- Holds the rear of a tubular actuator to a flat aluminium plate on a climbing robot. A second clamp holds the same tube 72 mm further forward.
- Tube: 36 mm outside, aluminium, axis 22 mm from the plate's face.
- The plate is 8 or 12 mm thick and can be drilled and tapped.
- Along the tube: half of a 2 kN peak thrust, so 1 kN.
- Across it: up to 1.6 kN, toward the plate or away from it, from the robot's weight on the far end of the actuator.
- Slackening it must free the tube, so that a jaw can be released by hand when there is no power.
- Used in sea water; 8 a year.

One block can both stand on the plate and grip the tube, so I mill it from 6061-T6: 58 x 43 x 20 mm, with a 36 mm bore 22 mm above its foot.

Two M5 screws pass right through, 23.5 mm either side of the axis. A 5 mm slit runs from the bore to one side only. The screw on that side draws it shut and clamps the tube; the other side stays solid. Slackening the screws frees the tube without taking anything apart.

At about 4.5 kN of screw tension and a friction of 0.15, two faces hold 2 x 4.5 x 0.15 = 1.35 kN along the tube, above the 1 kN asked.

Over the tube the block is only 3 mm thick. It works there as a strap. The load across the tube puts 1,600/2/(20 x 3) = 13 MPa into it, and the clamping screw far more: it pulls 23.5 mm from the tube's axis and the strap holds against it at 19.5 mm, so 4,500 x 23.5/19.5/(20 x 3) = 90 MPa. Together that is about 104 MPa, against a yield of some 240 MPa. Tumbling breaks the edges before anodising.

The part in CadQuery (millimetres):

```python
"""Tail saddle. The origin lies on the tube's axis, at one end of the bore; y points away from the plate, whose face is at y = -22."""

import cadquery as cq

CLEAR = {2.5: 2.9, 3: 3.4, 4: 4.5, 5: 5.5, 6: 6.6, 8: 9}
JAW_TUBE_D = 36
JAW_AXIS = 22  # over the face that the saddles stand on
SADDLE_T = 20
SADDLE_W = 58
SADDLE_TOP = 21
SADDLE_SCREW = 23.5
SADDLE_SLIT = 5

clamp = (
    cq.Workplane("XY")
    .center(0, (SADDLE_TOP - JAW_AXIS) / 2)
    .rect(SADDLE_W, JAW_AXIS + SADDLE_TOP)
    .extrude(SADDLE_T)
    .faces(">Z")
    .workplane(origin=(0, 0, 0))
    .hole(JAW_TUBE_D)
)

# one screw draws this slit shut
slit = cq.Workplane("XY").box(SADDLE_W, SADDLE_SLIT, SADDLE_T, centered=(False, True, False))
clamp = clamp.cut(slit)

clamp = (
    clamp.faces("<Y")
    .workplane(origin=(0, 0, SADDLE_T / 2))
    .pushPoints([(side * SADDLE_SCREW, 0) for side in (-1, 1)])
    .hole(CLEAR[5])
)

result = clamp
```
